The power electronics of a feed wagon sit in a box on its right side. Design the box's back and floor; a sheet cover closes the rest. 200 a year, in damp air with ammonia.

Datum: the hopper wall's lower edge at the box's middle, 183.8 from the wagon's centre line. Sizes are along the wagon, plus to the rear, and up/down. Right is as seen from the front.
- Hopper wall: leans outward 11° from that edge upward. It ends at −205; forward of that the cabinet's side carries on flush. Rivets of 4 mm at 0 and ±193, 30 and 90 up. Cable holes of 40 mm at ±270, 60 up, the front one in the cabinet's side.
- Below the edge is free space, down to the cover's lower edge at 125.
- Cover, of 0.91 mm sheet: outer face 280 from the centre line, ends at ±335, top 120 up. Two 4.2 mm tapping screws in each end, 204 and 261 from the centre line, 111 down.
- Sealed case, 285 × 115 × 50 mm: M5 studs at −65 and +195, 62 down.
- Contactor: M5 studs at −220 and −120, 62 down.

The contents weigh under 2 kg.

The wall it hangs on leans, but the electronics want an upright face. So one 1.52 mm stainless sheet does both: its upper part lies flat against the leaning wall and takes six rivets, then an 11° bend turns it upright for the 125 mm below the edge. The 115 mm case just fits there.

A square bend at the bottom forms the floor, 94 mm deep, which leaves room for leads in front of the 50 mm case. Small flanges, 25 mm high, stand up at the floor's ends, and the cover's screws bite into 3.3 mm holes in them.

Its length is 667 mm. The cover's inside is 668.2 mm (670 − 2 × 0.91), and a base of just that length would have no play, so that the cover might jam on the folded ends; this one leaves 0.6 mm at each end. The studs are pressed into 5 mm holes, so units can be changed without reaching behind a riveted sheet. Two 40 mm holes match the cable ways in the wall. Four bends and no weld keep it simple for a folding shop.

The part in FreeCAD (millimetres):

```python
"""Power box base."""

import math
import FreeCAD as App
import Part
from FreeCAD import Vector

LIGHT = 0.91
SHEET = 1.52
BEND_RADIUS = 2
RIVET_HOLE = 4.2
PILOT = 3.3
WIDTH = 560
KNEE = 495
LEAN = 11
SEAM = 300  # between cabinet and hopper
LIP = 25
GROMMET_D, GROMMET_Z = 40, 60
BOX_Y, BOX_LENGTH, BOX_TOP, BOX_BOTTOM = 505, 670, 120, -125
BOX_WAY = 270  # cable ways, to either side of the box's middle
BOX_PLAY = 0.6  # between base and cover, at each end
BOX_GEAR_Z, POWER_Y, CONTACTOR_Y = -62, 570, 335
CASE_END = 20
POWER_BOARD = (240, 100, 3)
RIGHT = Vector(1, 0, 0)
BACK = Vector(0, 1, 0)
UP = Vector(0, 0, 1)
SIDES = (1, -1)


def half(z):
    """Half the body's outside width at height z."""
    return WIDTH / 2 - max(KNEE - z, 0) * math.tan(math.radians(LEAN))


def pierce(shape, places, axis, d, reach=7):
    return shape.cut([Part.makeCylinder(d / 2, 2 * reach, p - axis * reach, axis) for p in places])


def bent(points, t):
    """Section of folded sheet: the line through points is one face, and the metal lies t to its left. All bends turn left."""
    points = [Vector(x, y, 0) for x, y in points]
    ways = [(b - a).normalize() for a, b in zip(points, points[1:])]
    lefts = [Vector(-w.y, w.x, 0) for w in ways]
    r = BEND_RADIUS + t
    faces, ends = [], []
    for shift in (0, t):
        edges = []
        here = start = points[0] + lefts[0] * shift
        for k, corner in enumerate(points[1:-1]):
            turn = ways[k].getAngle(ways[k + 1])
            centre = corner - ways[k] * (r * math.tan(turn / 2)) + lefts[k] * r
            middle = (lefts[k] + lefts[k + 1]).normalize()
            arc = [centre - left * (r - shift) for left in (lefts[k], middle, lefts[k + 1])]
            edges += [Part.LineSegment(here, arc[0]).toShape(), Part.Arc(*arc).toShape()]
            here = arc[2]
        stop = points[-1] + lefts[-1] * shift
        edges.append(Part.LineSegment(here, stop).toShape())
        faces.append(edges)
        ends.append((start, stop))
    first, last = [Part.LineSegment(a, b).toShape() for a, b in zip(*ends)]
    return Part.Face(Part.Wire(faces[0] + [last] + faces[1][::-1] + [first]))


BOX_RIVET_Y = (SEAM + 12, BOX_Y, 2 * BOX_Y - SEAM - 12)
BOX_WAY_Y = (BOX_Y - BOX_WAY, BOX_Y + BOX_WAY)


def box_base():
    """Back wall and shelf of a side box. x is from the wagon's centre line, y from the box's middle to the rear, and z from the hopper wall's lower edge."""
    end, top, x = BOX_LENGTH / 2 - LIGHT - BOX_PLAY, BOX_TOP - 4, WIDTH / 2 - SHEET - 1
    section = bent([(half(top), top), (half(0), 0), (half(0), BOX_BOTTOM), (x, BOX_BOTTOM)], SHEET)
    section.Placement = App.Placement(Vector(0, end, 0), App.Rotation(RIGHT, 90))
    base = section.extrude(Vector(0, -2 * end, 0))

    # a lip at each end of the shelf, with a relief beside the back wall
    setback = BEND_RADIUS + SHEET
    lip_x = half(0) + 10
    relief = setback + 0.6 * SHEET
    notches = [
        Part.makeBox(x + 1 - lip_x, setback + 3, SHEET + 1, Vector(lip_x, end - setback, BOX_BOTTOM - 0.5)),
        Part.makeBox(3, relief + 3, SHEET + 1, Vector(lip_x - 3, end - relief, BOX_BOTTOM - 0.5)),
    ]
    section = bent([(-setback - 0.5, 0), (0, 0), (0, LIP)], SHEET)
    section.Placement = App.Placement(Vector(lip_x, end, BOX_BOTTOM), App.Rotation(BACK, UP, RIGHT))
    lip = section.extrude(Vector(x - lip_x, 0, 0))
    base = base.cut(notches + [n.mirror(Vector(0, 0, 0), BACK) for n in notches])
    base = base.fuse([lip, lip.mirror(Vector(0, 0, 0), BACK)]).removeSplitter()

    lean = math.radians(LEAN)
    out = Vector(math.cos(lean), 0, -math.sin(lean))
    base = pierce(base, [Vector(half(z), y - BOX_Y, z) for y in BOX_RIVET_Y for z in (30, 90)], out, RIVET_HOLE)
    base = pierce(base, [Vector(half(GROMMET_Z), y - BOX_Y, GROMMET_Z) for y in BOX_WAY_Y], out, GROMMET_D)
    screws = [Vector(sx, side * BOX_LENGTH / 2, BOX_BOTTOM + 14) for side in SIDES for sx in (204, 261)]
    return pierce(base, screws, BACK, PILOT)


def make_power_box_base():
    # the two holes in the case's floor, beyond the board's ends
    feet = [POWER_Y + side * (POWER_BOARD[0] + CASE_END) / 2 for side in SIDES]
    feet += [CONTACTOR_Y + y for y in (-50, 50)]
    return pierce(box_base(), [Vector(half(0) + SHEET, y - BOX_Y, BOX_GEAR_Z) for y in feet], RIGHT, 5)


result = make_power_box_base()
Part.show(result)
```
